The front caster of a robot vacuum cleaner swivels endlessly on this stem, in household dust, and must not drop out when the robot is lifted. Heights count from the underside of the caster cup's roof: the roof and its boss reach from 0 to 5 mm with a 3.94 mm hole, the chassis bearing from 5 to 21 mm with a greased bore that widens from 4.12 to 4.45 mm, and a cable crosses at 25 mm. The wheel, 21 mm in diameter and 20 mm wide, turns on an axis 11.5 mm below the datum and 7.5 mm to one side; it can pass on 23 N upward and 10 N sideways at the floor, 22 mm below the datum, and 100,000 stems are needed a year.

At this number a headed wire pin costs far less than a turned one, so the stem is C10C steel, headed in one blow, then rolled to form the groove, and zinc plated.

The shank is 4 mm. It presses into the cup's 3.94 mm hole and turns with at least 0.12 mm of play in the chassis. At the bearing's mouth the moment is at most 10 × 27 + 23 × 7.5 = 443 N mm, and 443 / (π × 4³ / 32) = 70 MPa, low for this steel.

The head, 6.5 mm across and 1.3 mm thick, bears under the cup's roof. A taller one would soon meet the wheel, which passes about 0.6 mm below its rim.

A groove 3.2 mm in diameter and 0.65 mm wide starts 21.2 mm above the head, just over the bearing. It takes a standard E-clip, which holds the caster when the robot is lifted. The stem ends at 23.6 mm, under the cable.

The model, in FreeCAD:

```python
"""Caster stem."""

import FreeCAD as App
import Part
from FreeCAD import Vector

CASTER_BOSS_TOP = 43
CASTER_R = 10.5
STEM_D = 4


def spun(profile):
    """A profile in radius and height, revolved about z."""
    points = [Vector(r, 0, z) for r, z in profile]
    face = Part.Face(Part.makePolygon(points + points[:1]))
    return face.revolve(Vector(0, 0, 0), Vector(0, 0, 1), 360)


STEM_Z = 2 * CASTER_R + 1
STEM_GROOVE_Z = CASTER_BOSS_TOP + 0.2
CLIP_D, STEM_GROOVE, STEM_L = 3.2, (STEM_GROOVE_Z - STEM_Z, STEM_GROOVE_Z - STEM_Z + 0.65), STEM_GROOVE_Z - STEM_Z + 2.4
STEM_PROFILE = [(0, -1.3), (3, -1.3), (3.25, -1.05), (3.25, 0), (STEM_D / 2, 0), (STEM_D / 2, STEM_L - 0.4), (STEM_D / 2 - 0.4, STEM_L), (0, STEM_L)]


def make_caster_stem():
    """Its origin lies at the underside of the cup's roof, where head and shank meet; the head is below it, and the shank points up."""
    stem = spun(STEM_PROFILE)
    z0, z1 = STEM_GROOVE
    base = Vector(0, 0, z0)
    groove = Part.makeCylinder(STEM_D, z1 - z0, base).cut(Part.makeCylinder(CLIP_D / 2, z1 - z0, base))
    return stem.cut(groove)


result = make_caster_stem()
Part.show(result)
```
